- Covers the guide rails and belt in the open front of a machine's cross beam, against weld spatter and fingers, while a carriage runs past on both sides of it.
- Datum: the middle of the rail seats; u along the beam, v up, w forward.
- The carriage fills w up to 31 within v ±28, and up to 24 beyond that. Its ears stand outside v ±48, and a plate across them closes the front at w 38.
- The beam's lips end at w 14, v ±48 to ±51.
- Two supports offer faces at w 33, each with M4 screws at u ±291, v ±14. They end at u ±298.
- Two belt-locking screws at u -266, v ±7.5, must be reached with a 3 mm key while the cover is on.
- 200 a year.

The carriage leaves a narrow tunnel of constant shape, so the cover is a constant section too: extruded in 6063-T6, sawn to 596 mm and drilled.

It is a shallow channel, 76 mm wide with a 3 mm wall. Its inside stands at w 33, flat on the supports and 2 mm clear of the carriage's hump. Its outside at w 36 stays 2 mm behind the plate that passes in front.

The channel alone would leave a gap of about 15 mm to the beam's lips, enough for a finger. A 2 mm flange on each side, out to v ±46.5, narrows it to 11 mm. The carriage still passes, 1 mm under the flange and 1.5 mm beside it.

That doesn't keep fingers out. ISO 13857 asks for 100 mm between a slot of 10 to 12 mm and the danger, and here the carriage runs in the slot itself. Its plate is 8 mm thick there, so no flange can make the slot narrow enough, and no cover within this brief meets the need. The lead engineer has to choose the cure before the cover is made:

- An interlocked guard that keeps hands out of reach of both slots, from the front and from behind, while the carriage can move. It leaves this cover as it is, but has to take in the table's travel in front and the weld cables' loops behind the beam, so the machine grows deeper.
- A closed guide unit, whose slot is sealed by a steel band. It replaces beam, carriage and cover.

The guard changes fewer parts. Until one of the two is in place, the carriage mustn't run with anyone in reach of the slots.

Four holes take the M4 screws. Two more, 4.5 mm wide, let the key through to the belt's screws.

CAD program (CadQuery, mm):

```python
"""X strip. Here x, y and z are u, v and w, so UP points forward and REAR points up."""

import math
import cadquery as cq

SIDES = (-1, 1)
CLEARANCE = {3: 3.4, 4: 4.5, 5: 5.5, 6: 6.6, 8: 9}
BASE_X = 276
STRIP_W, STRIP_T = (25, 36), 3
IDLER_U = -235
FORK_SCREW = (-31, 7.5)
COLUMN_T = 30
COLUMN_X = BASE_X + COLUMN_T / 2
X_STRIP_V, X_STRIP_X, X_STRIP_SCREW_V, X_STRIP_FLANGE = 38, 298, 14, (46.5, 2)


def hood(inset, radius):
    """A solid bar with the strip's bevelled outline, moved inwards by inset, its upper corners rounded."""
    low, high = STRIP_W
    v, top = X_STRIP_V - inset, high - inset
    bevel = 6 - inset * (1 - math.tan(math.radians(22.5)))
    bevel = 6 - 2 * inset + inset * math.sqrt(2) if inset else bevel
    half = [(v, low), (v, top - bevel), (v - bevel, top)]
    return (
        cq.Workplane("YZ")
        .polyline(half + [(-y, z) for y, z in half[::-1]])
        .close()
        .extrude(X_STRIP_X, both=True)
        .edges("|X and (not <Z)")
        .fillet(radius)
    )


def x_strip():
    """Its flanges narrow the carriage's two slots to 11 mm, which still lets a finger in."""
    low, (flange_v, flange_t) = STRIP_W[0], X_STRIP_FLANGE
    strip = hood(0, 4).cut(hood(STRIP_T, 4 - STRIP_T))
    width = flange_v - (X_STRIP_V - 1)
    for side in SIDES:
        flange = (
            cq.Workplane("XY")
            .box(2 * X_STRIP_X, width, flange_t)
            .edges("|X")
            .fillet(0.5)
            .translate((0, side * (flange_v - width / 2), low + flange_t / 2))
        )
        strip = strip.union(flange)
    return strip


result = (
    x_strip()
    .copyWorkplane(cq.Workplane("XY", origin=(0, 0, STRIP_W[1])))
    .rarray(2 * COLUMN_X, 2 * X_STRIP_SCREW_V, 2, 2)
    .hole(CLEARANCE[4], STRIP_T)
    .pushPoints([(IDLER_U + FORK_SCREW[0], side * FORK_SCREW[1]) for side in SIDES])
    .hole(CLEARANCE[4], STRIP_T)  # for a key to the belt-locking screws
)
```
